In a carton gripper, two 20 mm guide rods 230 mm apart are held by a pair of identical crosspieces, each hung under a beam. One also carries an air cylinder, the other a fixed jaw, so each crosspiece must suit both. From the midpoint between the rods: the cylinder has a 35 mm pilot and four M6 threads on a 38 mm square. The jaw plate is held by M8 screws at x = ±60, y = ±18. The beam's M8 screws come from above at x = ±80, on a level 32 mm over the rods. The cylinder pulls with 633 N and the carton pads press 232 mm lower, so the rods carry a couple of 147 N m. The moving jaw adds about 150 N with jolts, up to 180 mm outside. Dusty air; 1,200 a year.

One part for both places halves the drawings and spares, at the price of a few unused holes. It is sawn from 6061 flat bar, 280 × 64 × 25 mm. The rods must stay parallel, so their bores and the cylinder's pilot are made on the mill together.

The rod bores are reamed to 20.05 mm, so rods slide in by hand. An M8 thread from the lower edge reaches each bore for a set screw. The 25 mm thickness gives the rods a long seat and leaves 8.5 mm beside every M8 thread in the edges.

The cylinder's 35 mm bore goes right through, with four sunk M6 holes round it. Four M8 threads take the jaw plate, and two in the upper edge take the beam's screws. It is anodised against wear and dust.

The model, in build123d:

```python
"""Rod yoke."""

import functools
from collections import namedtuple
from build123d import *

EDGE = 0.5  # chamfer on turned edges
LEAD_IN = 1  # chamfer at the mouth of a milled seat
COARSE = {3: 0.5, 4: 0.7, 5: 0.8, 6: 1, 8: 1.25, 10: 1.5, 12: 1.75, 16: 2, 20: 2.5}
CLEARANCE = {3: 3.4, 4: 4.5, 5: 5.5, 6: 6.6, 8: 9, 10: 11, 12: 13.5, 16: 17.5, 20: 22}
COUNTERBORE = {3: 6.5, 4: 8, 5: 10, 6: 11, 8: 15, 10: 18, 12: 20, 16: 26, 20: 40}
WASHERS = {8: (8.4, 16, 1.6), 10: (10.5, 20, 2)}  # ISO 7089, 300 HV, under heads that bear on cast aluminium
YOKE = (280, 25, 64)
YOKE_SCREW_X = 80
ROD_D = 20
ROD_X = 115
CYLINDER_PILOT = 35
CYLINDER_PITCH = 38
JAW_SCREWS = [(x, z) for x in (-60, 60) for z in (-18, 18)]
ON_END = (Align.CENTER, Align.CENTER, Align.MIN)
Seat = namedtuple("Seat", "d z at mouth top lead", defaults=((0, 0), None, 8, LEAD_IN))  # a round cut down to z; mouth: where its lead-in lies
Boss = namedtuple("Boss", "d around z top")  # a pilot left standing in a round cut, with a lead-in at z = 0
Flat = namedtuple("Flat", "at w h r z top", defaults=(8,))  # a rounded rectangle cut down to z
Rim = namedtuple("Rim", "d z size", defaults=(LEAD_IN,))  # a chamfer round a cast boss that is faced at z
Groove = namedtuple("Groove", "d z width at root", defaults=((0, 0), 0))  # in a bore; with a root, round a pilot
Holes = namedtuple("Holes", "at d depth kind z thread pitch", defaults=("drill", 0, 0, 0))  # kind: drill, flat, ream, bottom ream or tap
Face_ = namedtuple("Face_", "plane cuts")


def top(z, x=0, y=0):
    return Plane((x, y, z), (1, 0, 0), (0, 0, 1))


def near(y, x=0, z=0):
    return Plane((x, y, z), (1, 0, 0), (0, -1, 0))


def far(y, x=0, z=0):
    return Plane((x, y, z), (1, 0, 0), (0, 1, 0))


def grid(w, h, at=(0, 0)):
    return [(at[0] + i * w / 2, at[1] + j * h / 2) for i in (-1, 1) for j in (-1, 1)]


def tapped(at, m, thread, z=0, pitch=0, depth=0):
    pitch = pitch or COARSE[m]
    return Holes(at, m, depth or thread + 3 * pitch, "tap", z, thread, pitch)


def tapped_through(at, m, thick, z=0, pitch=0):
    return tapped(at, m, thick + 2 * (pitch or COARSE[m]), z, pitch)


def clear(at, m, depth, z=0):
    return Holes(at, CLEARANCE[m], depth + 1, "drill", z)


def sunk(at, m, depth, z=0, washer=False):
    return Holes(at, WASHERS[m][1] + 2 if washer else COUNTERBORE[m], depth, "flat", z)


def tap_drill(holes):
    return round((holes.d - holes.pitch) * 20 + 0.01) / 20


def revolved(points, plane=Plane.XY, rim=0):
    """The solid that an outline of (radius, z) sweeps about the plane's z axis; rim rounds its outermost corners."""
    with BuildPart() as solid:
        with BuildSketch(Plane(plane.origin, plane.x_dir, -plane.y_dir)) as half:
            with BuildLine():
                Polyline(points, close=True)
            make_face()
            if rim:
                fillet(half.vertices().group_by(Axis.X)[-1], rim)
        revolve(axis=Axis(plane.origin, plane.z_dir))
    return solid.part


def disc(d, z0, z1, bore=0, plane=Plane.XY):
    return revolved([(bore / 2, z0), (d / 2, z0), (d / 2, z1), (bore / 2, z1)], plane)


def cutter(cut):
    """What a cut removes, and the places where it does."""
    if isinstance(cut, Seat):
        r = cut.d / 2
        wall = [(r, cut.top)] if cut.mouth is None else [(r, cut.mouth - cut.lead), (r + cut.lead, cut.mouth), (r + cut.lead, cut.top)]
        return revolved([(0, cut.z), (r, cut.z), *wall, (0, cut.top)]), [cut.at]
    if isinstance(cut, Boss):
        r, big = cut.d / 2, cut.around / 2
        return revolved([(r, cut.z), (big, cut.z), (big, cut.top), (r - EDGE, cut.top), (r - EDGE, 0), (r, -EDGE)]), [(0, 0)]
    if isinstance(cut, Rim):
        r = cut.d / 2
        return revolved([(r - cut.size - 1, cut.z + 1), (r + 1, cut.z - cut.size - 1), (r + cut.size + 3, cut.z + 1)]), [(0, 0)]
    if isinstance(cut, Groove):
        return disc(cut.d, cut.z, cut.z + cut.width, cut.root), [cut.at]
    if isinstance(cut, Flat):
        with BuildPart() as pocket:
            with BuildSketch(top(cut.z)):
                SlotOverall(cut.w, cut.h) if 2 * cut.r == cut.h else SlotOverall(cut.h, cut.w, rotation=90) if 2 * cut.r == cut.w else RectangleRounded(cut.w,
                    cut.h, cut.r)
            extrude(amount=cut.top - cut.z)
        return pocket.part, [cut.at]
    r, floor, mouth = cut.d / 2, cut.z - cut.depth, cut.z + 6
    if cut.kind == "tap":
        core = tap_drill(cut) / 2
        wall = [(0, floor - 0.364 * core), (core, floor), (core, cut.z - cut.thread), (r, cut.z - cut.thread)]
    elif cut.kind == "ream":  # the reamer stops 1 short of the drill
        wall = [(0, floor - 0.364 * (r - 0.15)), (r - 0.15, floor), (r - 0.15, floor + 1), (r, floor + 1)]
    else:
        wall = [(0, floor - {"flat": 0, "bottom ream": 0.6}.get(cut.kind, 0.364) * r), (r, floor)]
    return revolved([*wall, (r, mouth), (0, mouth)]), cut.at


def machine(faces):
    """Takes the seats and holes of each face out of the part that is being built."""
    tools = [plane.location * Pos(*at) * tool for plane, cuts in faces for tool, spots in map(cutter, cuts) for at in spots]
    if tools:
        add(tools, mode=Mode.SUBTRACT)


RODS = [(s * ROD_X, 0) for s in (-1, 1)]
YOKE_FACES = [Face_(top(YOKE[1]),
    [Holes(RODS, ROD_D + 0.05, YOKE[1] + 2, "ream"), Seat(CYLINDER_PILOT, -YOKE[1] - 1, mouth=0), sunk(grid(CYLINDER_PITCH, CYLINDER_PITCH), 6, 8),
                                   clear(grid(CYLINDER_PITCH, CYLINDER_PITCH), 6, YOKE[1]), tapped_through(JAW_SCREWS, 8, YOKE[1])])]
YOKE_HOLES = [Face_(far(YOKE[2] / 2, 0, YOKE[1] / 2), [tapped([(s * YOKE_SCREW_X, 0) for s in (-1, 1)], 8, 20)]),
              Face_(near(-YOKE[2] / 2, 0, YOKE[1] / 2), [tapped(RODS, 8, YOKE[2] / 2 - ROD_D / 2 + 3, depth=YOKE[2] / 2 - 4)])]


@functools.cache
def make_rod_yoke():
    with BuildPart() as yoke:
        Box(YOKE[0], YOKE[2], YOKE[1], align=ON_END)
        machine(YOKE_FACES + YOKE_HOLES)
    return yoke.part


result = make_rod_yoke()
```
